- Where: the inner end of a drone's hollow arm tube, bore 29.35 mm. The bung may stand out of the tube by a few millimetres.
- What it holds: two wire looms, each 8.3 mm across, centred 8.5 mm to the left and right of the tube's axis. They must not chafe on the sawn edge.
- What it lets by: the cooling air for two motors and, in some arms, a thin aerial lead along the tube's floor.
- Assembly: the looms are threaded lengthwise first and brought to their places afterwards.
- Conditions: vibration, and damp air with traces of spray.
- Needed: 40,000 a year.

A full plug would hold the wires but stop the air, so this is a ring with a large window and two eyes. Looms pass through the open window first. Then they are pressed sideways through a 4 mm slot into the 8.3 mm eyes. Rubber lets the slot open for a loom twice its width and close behind it; a rigid plastic ring would need a second piece.

Each eye has a 2 mm wall. Above and below the eyes the window stays open for air and the aerial lead.

The outside is 29.95 mm across at its wide face and still 0.5 mm over the bore where it enters the tube, so the bung holds by its own squeeze without glue. The other end narrows to 28.35 mm and leads it in. It is 8 mm long, of which 5 mm sit in the tube.

EPDM stands damp and spray. The piece is pressed in a mould parted at its wide face.

CAD program (CadQuery, mm):

```python
"""Root bung. The looms are threaded through its window, then pressed aside into their eyes."""

import cadquery as cq

ROOT_D = 31.75
ROOT_WALL = 1.2
BUNG, LOOM_D, LOOM_ASIDE = 8, 8.3, 8.5  # a rubber bung grips the wires in each root tube and lets the cooling air by

seat = ROOT_D / 2 - ROOT_WALL
bung = (
    cq.Workplane("XZ")
    .polyline([(0, 0), (seat + 0.3, 0), (seat + 0.2, BUNG - 1), (seat - 0.5, BUNG), (0, BUNG)])
    .close()
    .revolve(360, (0, 0, 0), (0, 1, 0))
)

looms = cq.Workplane("XY").pushPoints([(-LOOM_ASIDE, 0), (LOOM_ASIDE, 0)])
window = (
    cq.Workplane("XY")
    .circle(seat - 2.2)
    .extrude(BUNG)
    .cut(looms.circle(LOOM_D / 2 + 2).extrude(BUNG))
    .union(looms.circle(LOOM_D / 2).extrude(BUNG))
    .union(cq.Workplane("XY").rect(2 * LOOM_ASIDE, 4).extrude(BUNG))
)

result = bung.cut(window)
```
